The last joint of a rover's arm turns the tool through a pair of spur gears. This is the small one, on the motor's shaft.

From the motor's face, along its shaft:
- Shaft: 6 mm diameter, 19 mm long, with a flat 2.4 mm from its centre over the last 12 mm.
- The motor's mounting plate ends at 3 mm.
- Mating gear: module 1, 80 teeth, 20 degrees, anodised aluminium, from 4 to 14 mm; centre distance 50 mm.
- A guard leaves 25.5 mm of diameter and 20.5 mm of length.
- Motor torque: 1 N m rated, about 1.8 at peak, in both directions.
- The motor's bearings are small, so keep the tooth load near its face.
- Some fine sand gets in; grease is renewed rarely.
- It must come off the shaft for service. Quantity: one a year.

A 50 mm centre distance with 80 teeth of module 1 leaves 20 teeth, a reduction of 4:1. The tip diameter is 22 mm, inside the guard.

At the peak the teeth carry 1.8/0.01 = 180 N. Over 8 mm of width that is about 70 MPa at the root, so wear decides the material and not strength. This gear turns four times as often as its partner and meets sand, so I hob it in 420 stainless and harden it.

The teeth lie on the motor's side, from 4 to 12 mm, and the hub points away. The load then acts 8 mm from the motor's face; with the hub inboard it would act 7 mm farther out.

The hub is 14 mm in diameter and 7 long, with an M3 set screw that bears on the shaft's flat. No keyway is needed, and loosening one screw frees the pinion.

CAD program (CadQuery, mm):

```python
"""Tool pinion. z = 0 is where hub and teeth meet, 12 mm from the motor's face; +z points back to the motor."""

import math
import cadquery as cq


def sin(degrees):
    return math.sin(math.radians(degrees))


def cos(degrees):
    return math.cos(math.radians(degrees))


LEAD = 0.5
SHAFT = 6
TOOL_PINION = (1, 20, 8)  # module, teeth, width
BACKLASH = 0.05  # of the module, on each wheel
TOOL_HUB = (14, 7, 3)  # d, length, screw


def toothed(m, z):
    """The outline of an involute spur gear, 20 degrees, with a gap on +x."""
    pitch, base = m * z / 2, m * z / 2 * cos(20)
    involute = lambda r: math.degrees(math.tan(math.acos(base / r)) - math.acos(base / r))
    half = lambda r: 90 / z + math.degrees(BACKLASH * m / 2 / pitch) - involute(pitch) + involute(r)
    low = max(base + 0.01, pitch - 0.85 * m)
    middle, tip = (low + pitch + m) / 2 - 0.15 * m, pitch + m
    polar = lambda r, a: (r * cos(a), r * sin(a))
    outline = cq.Workplane("XY").moveTo(*polar(tip, half(tip) - 360 / z))
    for gap in (360 * k / z for k in range(z)):
        outline = (
            outline.lineTo(*polar(tip, gap - half(tip)))
            .threePointArc(polar(middle, gap - half(middle)), polar(low, gap - half(low)))
            .threePointArc(polar(pitch - 1.25 * m, gap), polar(low, gap + half(low)))
            .threePointArc(polar(middle, gap + half(middle)), polar(tip, gap + half(tip)))
        )
    return outline.close()


def turned(*corners):
    """The solid of a (radius, z) outline about the z axis."""
    return cq.Workplane("XZ").polyline(corners).close().revolve(360, (0, 0), (0, 1))


module, teeth, width = TOOL_PINION
d, length, screw = TOOL_HUB

wheel = toothed(module, teeth).extrude(width)
hub = turned(
    (0, -length),
    (d / 2 - 0.3, -length),
    (d / 2, -length + 0.3),
    (d / 2, -LEAD),
    (d / 2 + LEAD, 0),
    (0, 0),
)
bore = turned(
    (0, -length),
    (SHAFT / 2, -length),
    (SHAFT / 2, width - 0.3),
    (SHAFT / 2 + 0.3, width),
    (0, width),
)
set_screw = cq.Workplane("YZ", origin=(0, 0, -length / 2)).circle(screw / 2).extrude(d / 2)

result = wheel.union(hub).cut(bore).cut(set_screw)
```
